Design the flat foot of a two-legged walking robot that weighs 42 to 54 N and at times stands on one foot. Taking the ankle's axis as datum, a force sensor 67 mm across sits on top, with four M3 threads, 9 mm deep, on a 50 mm circle at 45 degrees to the walking direction. The ankle passes up to 5.2 N m outward, and the foot must not tip under that at the lower weight; fore and aft it should roll over toe or heel at 2.5 to 3 N m. The other ankle is 100 mm inboard, and the feet must never touch. A camera tag 18 mm square is stuck on top, centred 138 mm outboard. A 1 mm sponge sole is glued underneath, so nothing may project there. Two a year, used indoors.

Each edge follows from a moment divided by the weight. Outboard, 5.2 N m / 42 N = 124 mm is the least; I take 150, which also carries the tag. Fore and aft, 65 mm each way lets the foot roll over at 42 × 65 = 2.7 N m. Inboard, 40 mm leaves 20 mm between the two feet.

The plate is 3 mm 6061-T6, laser-cut. With 54 N on the outer edge, 116 mm beyond the sensor's rim, it bends with 32 MPa and sags about 1.4 mm, which a walking foot can bear. It needs no ribs or folds.

Four M3 holes are countersunk from below to 6.72, so the screw heads lie flush under the sole. The outline is the same front and back, so one piece serves as left or right foot with its sunk side down. The corners are rounded to 2 mm. After tumbling it is sprayed dark grey.

The model, in CadQuery:

```python
"""Foot plate."""

from math import sqrt
import cadquery as cq

CLEARANCE = {3: 3.4, 4: 4.5, 8: 9}
M3_SINK_D = 6.72              # ISO 10642 head
SHEET_T = 3
FOOT_IN, FOOT_OUT, FOOT_LENGTH, FOOT_CORNER = 40, 150, 130, 2
SENSOR_CIRCLE = 50


def square(side, other=None):
    """The four corners of a centred pattern."""
    return [(i * side / 2, j * (other or side) / 2) for i, j in ((-1, -1), (1, -1), (1, 1), (-1, 1))]


def diagonal(circle):
    """Four places on a bolt circle, half-way between the axes."""
    return square(circle / sqrt(2))


plate = (
    cq.Workplane("XY", origin=((FOOT_OUT - FOOT_IN) / 2, 0, 0))
    .box(FOOT_IN + FOOT_OUT, FOOT_LENGTH, SHEET_T, centered=(True, True, False))
    .edges("|Z")
    .fillet(FOOT_CORNER)
    .faces("<Z")
    .workplane(origin=(0, 0, 0))
    .pushPoints(diagonal(SENSOR_CIRCLE))
    .cskHole(CLEARANCE[3], M3_SINK_D, 90)
)

result = plate
```
